Inside the soft nose of a C13 connector, three sprung contacts need hollow room while PVC is moulded round them at 10 MPa. The datum is the centre of the 23 x 15.8 mm nose's face, which has 4.9 mm bevels on top: pin axes lie 7 mm to each side and 2 mm down, and on the middle 2 mm up, each with a way of 2.5 x 5 mm that stays clear to 17 mm deep. Each contact runs from 5.8 to 21.0 mm, 3.5 mm wide, with arms that spread 0.23 mm and reach 2.1 mm outward of the axis, and from 11.8 mm a box that reaches 4.3 mm towards the connector's middle and pulls forward with 17 N. A closing piece meets the rear at 21.4 mm and has three loops with 1.6 mm windows that end at 14.3 mm, above at 6 mm to each side and below on the middle, 3.95 mm from the centre; the moulding steel seats in the pin entries, and 200,000 are made a year.

The contacts' arms must stay free, so melt has to be kept out by stiff walls. Flame-retardant PBT with 30% glass is moulded with all three pockets pulled out at the rear.

- **Pockets:** 4.2 mm wide, which leaves the arms room to spread. A step at 11.7 mm catches the contact's box when a pin is withdrawn.
- **Pin's way:** the 2.5 x 5 mm entry runs on as a groove in the pocket's roof. The shoulders beside it keep the contact in place.
- **Walls:** 1.3 mm over the grooves and at the sides. The outline steps round the pockets, and its upper corners are rounded to clear the nose's bevels.
- **Entry cones:** they narrow from 3.1 x 5.3 mm over 0.6 mm, so the steel seals and bears there. At 10 MPa, 164 N on 3.9 mm² is 42 MPa.
- **Catches:** three, 1.2 mm wide, lie in the hollows of the stepped outline and hold the loops.

The model, in CadQuery:

```python
"""Contact housing."""

import math
import cadquery as cq

CORE_DRAFT = 0.5
POLE_PITCH, EARTH_OFFSET = 14, 4
POLE_Y, POLE_Z = POLE_PITCH / 2, EARTH_OFFSET / 2
PLUG_POLES = {"live": (POLE_Y, -POLE_Z), "neutral": (-POLE_Y, -POLE_Z), "earth": (0, POLE_Z)}
CONNECTOR_POLES = {pole: (-y, z) for pole, (y, z) in PLUG_POLES.items()}
ENTRY_W = 2.5
ENTRY_H = 5
STRIP_T = 0.5
CHANNEL_W = 2.5
BOX_X = 11.8
FLOOR_Z = -3.8
ARM_TOP = 2.1
HOUSING_X, HOUSING_R, WALL, POCKET_W, POCKET_R, PLAY = 2.5, 2.9, 1.3, 4.2, 1.3, 0.1
POCKET_TOP, STEP_Z, POCKET_LOW = ARM_TOP + PLAY, -ENTRY_H / 2, FLOOR_Z - STRIP_T - PLAY
ENTRY_L, SEAT_W, SEAT_H, SEAT_L = 3, 3.1, 5.3, 0.6
HOLDER_X = 21.4
LOOP_Y = 6
LOOP_Z = 3.95
CATCH_X = 14.4
CATCH_W = 1.2
CATCH_H = 0.45
CONTACT_SEATS = {
    pole: cq.Location((0, y, z), (1, 0, 0), 180 * (z < 0)) for pole, (y, z) in CONNECTOR_POLES.items()
}  # barrels inward
LATCHES = [(LOOP_Y, LOOP_Z), (-LOOP_Y, LOOP_Z), (0, -LOOP_Z)]


def drafted_block(x, width, height, radius, y=0, z=0):
    """A rounded block from x to the holder, widening by the draft."""
    outline = cq.Sketch().rect(width, height).vertices().fillet(radius)
    return (
        cq.Workplane("YZ", origin=(x, y, z))
        .placeSketch(outline)
        .extrude(HOLDER_X - x, taper=-CORE_DRAFT)
    )


def housing_shape():
    """A block round the three pockets, with a catch for each of the holder's loops."""
    tube = POCKET_W + 2 * WALL
    # clear of the nose's bevels
    body = drafted_block(HOUSING_X, POLE_PITCH + tube, 2 * (WALL - POCKET_LOW - POLE_Z), HOUSING_R)
    for y, z in CONNECTOR_POLES.values():
        body = body.union(drafted_block(HOUSING_X, tube, ENTRY_H + 2 * WALL, 0.6, y, z))
    catches = (
        cq.Workplane("ZY", origin=(HOLDER_X, 0, 0))
        .pushPoints([(z, y) for y, z in LATCHES])
        .rect(2 * CATCH_H, CATCH_W)
        .extrude(HOLDER_X - CATCH_X, taper=CORE_DRAFT)
    )
    return body.union(catches)


def seat_cone():
    """Lead-in of an entry; the mould's blade seals and bears on it."""
    return (
        cq.Workplane("YZ", origin=(HOUSING_X, 0, 0))
        .rect(SEAT_W, SEAT_H)
        .workplane(offset=SEAT_L)
        .rect(ENTRY_W, ENTRY_H)
        .loft()
    )


def pocket():
    """Room for one contact to flex in; the step in its floor stops the contact when a pin is drawn out.
    The entry runs on as a groove in the roof, whose shoulders keep the contact in place."""
    entry = (
        cq.Workplane("YZ", origin=(HOUSING_X + SEAT_L, 0, 0))
        .rect(ENTRY_W, ENTRY_H)
        .extrude(ENTRY_L - SEAT_L)
    )
    groove_l = HOLDER_X - HOUSING_X - ENTRY_L
    growth = 2 * groove_l * math.tan(math.radians(CORE_DRAFT))
    groove = (
        cq.Workplane("ZY", origin=(HOLDER_X, 0, 0))
        .rect(ENTRY_H + growth, ENTRY_W + growth)
        .extrude(groove_l, taper=CORE_DRAFT)
    )
    room = drafted_block(
        HOUSING_X + ENTRY_L, POCKET_W, POCKET_TOP - STEP_Z, 0.3, z=(POCKET_TOP + STEP_Z) / 2
    )
    channel = drafted_block(
        BOX_X - PLAY, CHANNEL_W + 2 * (STRIP_T + PLAY), -POCKET_LOW, POCKET_R, z=POCKET_LOW / 2
    )
    return room.union(groove).union(channel).union(entry)


result = housing_shape()
for seat in CONTACT_SEATS.values():
    for room in (seat_cone(), pocket()):
        result = result.cut(cq.Workplane(obj=room.val().moved(seat)))
```
